- Purpose: make a pool cleaner's suction work close to the floor, and give way to steps, drain covers and leaves.
- Datum: centre of the inlet on the hull's flat underside, which runs 15 mm above the pool floor. Travel is along x, in both directions.
- Hull opening: 31 mm along x, 125 mm along y. It must stay free.
- Fixing points in the hull: pilots for 4.2 mm screws at x ±22, y ±80 mm; the heads are 3.5 mm high.
- Flow: 14 m³/h or more, inward from all round.
- Chlorinated water up to 35 °C, with sand.
- 20,000 a year.

The hull rides 15 mm high, too far from the floor for suction to pick up sand well. Two lips, ahead of the opening and behind it, bring the edge down to 4 mm. They hang 9 mm below a 2 mm plate, are 150 mm long, and thin from 2 to about 1.5 mm, so they fold over a step in either direction.

The short ends stay open. Under both lips and through both ends there is about 2,500 mm² for the water. At 14 m³/h it enters at 1.5 m/s.

EPDM stands chlorine and stays flexible, and compression moulding suits such a flat piece with two ribs. The plate measures 58 × 176 mm. Its 34 × 128 mm hole stays 1.5 mm clear of the hull's opening all round. The four screw holes lie beyond the ends of the lips, and the screw heads stay 8 mm above the floor.

The screws hold the plate only at its ends, and for rubber alone that is not enough. Beside the opening it runs free for 128 mm, 12 mm wide. Water that enters at 1.5 m/s takes a pressure drop of 1.1 kPa, which on the 9 mm lip would bow the bare rubber inward by about 4 mm (rubber of 4 MPa, ends clamped), so it would cover some 2.5 mm of the opening. A strip of stainless steel 316, 1.5 × 9 × 168 mm, is therefore vulcanised under the plate on each side. Under the same load it bows less than 0.01 mm between its screws, which pass it in 4.6 mm holes. It reaches right to the lip, because a gap there would need a very thin wall in the mould. The program draws its edges sharp; on the steel they must be rounded off before moulding, so that they don't cut the lip that folds over them.

CAD program (CadQuery, mm):

```python
"""Inlet skirt."""

import cadquery as cq

SIDES = (-1, 1)
BASKET_X = 42
INLET = (30, 124)
SKIRT_SCREWS = [(BASKET_X + x, s * 80) for x in (-22, 22) for s in SIDES]

LIP_INSET = 0.03 * 9  # each side of a lip, from root to tip

skirt = cq.Workplane("XY").rect(58, 176).extrude(-2).edges("|Z").fillet(8)

for s in SIDES:
    lip = (
        cq.Workplane("XY", origin=(s * 27.4, 0, -2))
        .rect(2, 150)
        .workplane(offset=-9)
        .rect(2 - 2 * LIP_INSET, 150 - 2 * LIP_INSET)
        .loft(ruled=True)
    )
    skirt = skirt.union(lip)

# stainless strips, vulcanised on, keep the rubber from bowing over the inlet
strips = (
    cq.Workplane("XY", origin=(0, 0, -2))
    .pushPoints([(s * 22, 0) for s in SIDES])
    .rect(9, 168)
    .extrude(-1.5)
)
skirt = skirt.union(strips)

opening = cq.Workplane("XY").rect(INLET[0] + 4, INLET[1] + 4).extrude(-2).edges("|Z").fillet(8)
screws = (
    cq.Workplane("XY")
    .pushPoints([(x - BASKET_X, y) for x, y in SKIRT_SCREWS])
    .circle(4.6 / 2)
    .extrude(-3.5)
)

result = skirt.cut(opening).cut(screws)
```
